A submersible's hydraulic arm turns on an upright post at the port bow, and this part carries it on the keel. Measure outboard and aft from the post's axis. The keel runs from 25 to 125 mm outboard and starts 45 mm aft; it is square steel tube with a 10 mm wall and corners rounded to 15 mm. The post has a 30 mm spigot, 16 mm long, under a 60 mm collar. The cylinder that turns the arm pushes and pulls on a second post, 28 mm across, 85 mm inboard and 375 mm aft. It pushes with 5 kN and pulls with 3.8 kN, 60 mm above the keel. An upstand rises above the keel's end from 101 mm outboard, up to 45 mm aft. The arm tips the post with 550 Nm, forward or inboard. Salt water. Four a year.

Both posts hang off the keel's edge, so one stiff plate must join them to it. I use 20 mm 316, cut by laser; it takes the 16 mm spigot and welds to stainless posts.

With the arm forward, the plate bends at the keel's end, where it is about 106 mm wide. The cylinder's push tips the post forward too: 5 kN, 50 mm above the plate's middle, adds 250 Nm to the arm's 550. That gives 800,000 / (106 x 20² / 6) = 113 MPa, a little over half the yield of 205 MPa, so the plate holds.

Four M10 screws hold it, in two rows 44 mm apart across the keel and 140 mm apart along it. With the arm inboard the plate tips about the inner edge of the keel's flat top, where the rounded corner begins. The outer pair then pulls with about 9.2 kN, or 4.6 kN each, which threads in a 10 mm wall can hold.

The outline narrows ahead of the keel and stops 8 mm behind the upstand. The post holes are 30.5 and 28.3 mm, loose enough to set the posts upright before welding.

The model, in build123d:

```python
"""Arm base. x runs outboard from the boat's centre line and y aft; the arm's post stands at SLEW_AT, and z = 0 is the keel's top."""

import math
from build123d import *

KEEL_X = 860
KEEL_W = 100
KEEL_FRONT = -1255
SLEW_AT = (785, -1300)
BASE_T = 20
BASE_BOLTS = [(x, y) for x in (838, 882) for y in (-1200, -1060)]
SLEW_ANCHOR = (700, -925)
EYE_POST_D = 28
CLEARANCE = {3: 3.4, 4: 4.5, 5: 5.5, 6: 6.6, 8: 9, 10: 11, 12: 13.5, 16: 17.5, 20: 22}


def sin(angle):
    return math.sin(math.radians(angle))


def tan(angle):
    return math.tan(math.radians(angle))


def rounded_path(points, radii, closed=False):
    """Lines through the points, with an arc of its radius at each corner."""
    points, ends = [Vector(*p) for p in points], []
    for k, (point, radius) in enumerate(zip(points, radii)):
        if not radius:
            ends.append((point, None, point))
            continue
        back, on = (points[k - 1] - point).normalized(), (points[(k + 1) % len(points)] - point).normalized()
        half = back.get_angle(on) / 2
        ends.append((point + back * (radius / tan(half)), point + (back + on).normalized() * (radius / sin(half) - radius), point + on * (radius / tan(half))))
    edges = []
    for k, (start, middle, end) in enumerate(ends):
        if middle is not None:
            edges.append(Edge.make_three_point_arc(start, middle, end))
        following = ends[(k + 1) % len(ends)][0]
        if (closed or k + 1 < len(ends)) and (following - end).length > 1e-4:
            edges.append(Edge.make_line(end, following))
    return Wire(edges)


def outline(*corners):
    """A face through corners (x, y) or (x, y, radius)."""
    face = Face(rounded_path([c[:2] for c in corners], [c[2] if len(c) > 2 else 0 for c in corners], closed=True))
    return face if face.normal_at().Z > 0 else -face


def pierce(d, *places):
    """Round holes in the sketch."""
    with Locations(*places):
        Circle(d / 2, mode=Mode.SUBTRACT)


KEEL_OUT = KEEL_X + KEEL_W / 2

with BuildPart() as base:
    with BuildSketch():
        add(outline((SLEW_AT[0] - 45, SLEW_AT[1] - 45, 44), (SLEW_AT[0] + 45, SLEW_AT[1] - 45, 44), (SLEW_AT[0] + 45, KEEL_FRONT + 8, 10), (KEEL_OUT - 6, KEEL_FRONT + 8, 10), (KEEL_OUT - 6, -1020, 20),
                    (SLEW_ANCHOR[0] + 36, SLEW_ANCHOR[1] + 36, 25), (SLEW_ANCHOR[0] - 42, SLEW_ANCHOR[1] + 36, 25)))
        pierce(30.5, SLEW_AT)
        pierce(EYE_POST_D + 0.3, SLEW_ANCHOR)
        pierce(CLEARANCE[10], *BASE_BOLTS)
    extrude(amount=BASE_T)

result = base.part
```
